A 38 kg ballast plate swings by hand at each side of a floor grinder, and needs an axle to swing on. Distances run outward from the frame plate's outer face.

The frame plate is 8 mm thick, with four 11 mm holes on a 74 mm circle. A locking plate, 8 mm thick, with a 50.5 mm bore and the same four holes, sits from 32 to 40 mm. The ballast plate has a flanged bronze bush of 35 mm bore, its flange starting at 76 mm and its outer end at 123 mm. A cap of 54 mm, with an M10 screw, keeps the ballast on.

Weight, lock pin and gas strut together press with at most 3.1 kN at 100 mm. The ballast swings through 170 degrees a few times a day, in wet dust. Two per machine: 300 a year.

A single turned piece of C45 carries the load from the bush to the frame, with no weld at the root. It is blackened, and the journal runs in the bronze.

The foot is a disc of 92 mm, 32 mm thick, which sets the locking plate at its distance. Four 11 mm holes let the M10 screws clamp locking plate, disc and frame plate together. A 50 mm neck centres the locking plate and runs out to 76 mm, where its shoulder takes the bush's flange.

The journal is 34.94 mm, 0.06 mm under the bush. It ends at 124 mm, 1 mm past the bush, so the cap tightens on the axle and leaves the ballast free to turn. An M10 thread 20 mm deep holds the cap.

At the journal's root 3.1 kN × 24 mm gives 18 MPa, and at the neck's root 3.1 kN × 68 mm gives 17 MPa.

The model, in build123d:

```python
"""Weight axle. Its z runs outward from the middle of the machine; the frame plate's outer face lies at z = 212."""

from math import cos, radians, sin, tan
from build123d import *

Z = Vector(0, 0, 1)
PITCH = {3: 0.5, 4: 0.7, 5: 0.8, 6: 1, 8: 1.25, 10: 1.5, 12: 1.75, 16: 2}
CLEAR = {3: 3.4, 4: 4.5, 5: 5.5, 6: 6.6, 8: 9, 10: 11, 12: 13.5, 16: 17}
INNER = 204
PLATE_T = 8
OUTER = INNER + PLATE_T
WEIGHT_X0 = 290
WEIGHT_T = 45
SECTOR_X = 244
SECTOR_T = 8


def at(point, out=Z, across=None):
    """A place whose z points out of the work."""
    return Location(Plane(origin=point, x_dir=across, z_dir=out))


def polar(r, angle, z=0):
    return Vector(r * cos(radians(angle)), r * sin(radians(angle)), z)


def circle_of(count, r, z, start=0, out=Z):
    return [at(polar(r, start + 360 * k / count, z), out) for k in range(count)]


def outline(corners, plane=Plane.XY):
    """A face through (x, y) corners; a third number rounds the corner, or chamfers it if negative."""
    points = [Vector(c[0], c[1]) for c in corners]
    pieces = []
    for k, (p, c) in enumerate(zip(points, corners)):
        size = c[2] if len(c) > 2 else 0
        a, b = (points[k - 1] - p).normalized(), (points[(k + 1) % len(points)] - p).normalized()
        half = radians(a.get_angle(b)) / 2
        back = size / tan(half) if size > 0 else -size
        pieces.append((p + a * back, p + (a + b).normalized() * (size / sin(half) - size) if size > 0 else None, p + b * back))
    edges = []
    for (start, middle, end), following in zip(pieces, pieces[1:] + pieces[:1]):
        if middle is not None:
            edges.append(Edge.make_three_point_arc(start, middle, end))
        elif (end - start).length > 1e-6:
            edges.append(Edge.make_line(start, end))
        if (following[0] - end).length > 1e-6:
            edges.append(Edge.make_line(end, following[0]))
    return plane * Face(Wire(edges))


def section(*corners):
    """Half the section of a round piece, through (diameter, z) corners."""
    return outline([(c[0] / 2, *c[1:]) for c in corners], Plane.XZ)


def rod(d, z0, z1, mode=Mode.ADD):
    add(Solid.make_cylinder(d / 2, z1 - z0, Plane.XY.offset(z0)), mode=mode)


def holes(places, d, depth, proud=0.0):
    with Locations(*places):
        rod(d, -depth, proud, Mode.SUBTRACT)


def blind_holes(places, d, depth, tapped=True):
    """Tapped (or reamed) so deep, with the pilot and the drill's point below."""
    pilot, bottom = (round(d - PITCH[d], 1), depth + 2.5 * PITCH[d]) if tapped else (round(d - 0.2, 1), depth + 1.5)
    cutter = section((0, 0), (d, 0), (d, -depth), (pilot, -depth), (pilot, -bottom), (0, -bottom - 0.182 * pilot))
    with Locations(*places):
        add(Solid.revolve(cutter, 360, Axis.Z), mode=Mode.SUBTRACT)


axle_screws = circle_of(4, 37, SECTOR_X + SECTOR_T, 45)
SWING_D = 35
SWING_END = WEIGHT_X0 + WEIGHT_T + 1

with BuildPart() as p:
    revolve(section((0, OUTER), (92, OUTER, -1), (92, SECTOR_X, -1), (50, SECTOR_X), (50, WEIGHT_X0 - 2, -1), (SWING_D - 0.06, WEIGHT_X0 - 2), (SWING_D - 0.06, SWING_END, -1), (0, SWING_END)), Axis.Z)
    holes(axle_screws, CLEAR[10], SECTOR_X + SECTOR_T - OUTER)
    blind_holes([Pos(0, 0, SWING_END)], 10, 20)

result = p.part
```
